A guided cart follows magnetic tape by a sensor bar at each end, and the bar has to hang from the deck. The bar is 165 mm long, 30 mm deep and weighs 250 g; it fixes by two M4 ears 144 mm apart, 19 mm above its underside, with their backs in one flat plane. The deck's underside is 70 mm above the bar's underside when that stands at its normal 25 mm over the floor. On site the height must be adjustable from 23 to 32 mm. The end wall is 36 mm in front of the ears' back plane, and the deck can take threads behind it. Nothing may disturb the tape's field. 300 a year, indoors.

Steel beside the sensor would bend the field it reads, so the bracket is aluminium. 5052 folds without cracking, and 2 mm is plenty for a 250 g bar.

The shape is one right-angle fold as wide as the sensor, 165 mm. The upright face carries the bar. A 28 mm flange lies under the deck and points away from the end wall, because the sensor's 30 mm depth leaves only 6 mm in front. Two 5.5 mm holes, 110 mm apart, fix it.

The height is set by two upright slots, 4.5 mm wide and 16 mm long, which give the M4 screws 11.5 mm of travel. They are placed so the bar can drop 2.7 mm and rise 8.7 mm from normal, covering about 22 to 34 mm over the floor. The lower edge stops 5 mm above the bar's normal underside, so at that height the bracket is not the first thing to touch. Laser cutting makes slots and outline together, and tumbling smooths the edges.

CAD program (CadQuery, mm):

```python
"""Guide bracket."""

import cadquery as cq

CLEARANCE = 25
CASTOR_H = 95
UNDER_Z = CASTOR_H
CLEAR = {3: 3.4, 4: 4.5, 5: 5.5, 6: 6.6, 8: 9}  # clearance holes
GUIDE_BRACKET_T = 2
GUIDE_FLANGE_W = 28
GUIDE_BOLT = 17
GUIDE_BOLT_Y = 55
MAGNETIC_SIZE = (165, 25, 30)
MAGNETIC_EARS = [(-72, 19), (72, 19)]


def make_guide_bracket():
    """The sensor lies on Z = 0, with its underside on Y = 0."""
    top = UNDER_Z - CLEARANCE
    t = GUIDE_BRACKET_T
    # sheet bent to an inner radius of its thickness
    bracket = (
        cq.Workplane("YZ")
        .polyline([
            (top, -GUIDE_FLANGE_W),
            (top, 0),
            (5, 0),
            (5, -t),
            (top - t, -t),
            (top - t, -GUIDE_FLANGE_W),
        ])
        .close()
        .extrude(MAGNETIC_SIZE[0] / 2, both=True)
        .edges(cq.selectors.NearestToPointSelector((0, top, 0)))
        .fillet(2 * t)
        .edges(cq.selectors.NearestToPointSelector((0, top - t, -t)))
        .fillet(t)
    )
    slots = (
        cq.Workplane("XY")
        .pushPoints([(x, y + 3) for x, y in MAGNETIC_EARS])
        .slot2D(16, CLEAR[4], 90)
        .extrude(-t)
    )
    bolts = (
        cq.Workplane("XZ", origin=(0, top, 0))
        .pushPoints([(x, -GUIDE_BOLT) for x in (-GUIDE_BOLT_Y, GUIDE_BOLT_Y)])
        .circle(CLEAR[5] / 2)
        .extrude(t)
    )
    return bracket.cut(slots).cut(bolts)


result = make_guide_bracket()
```
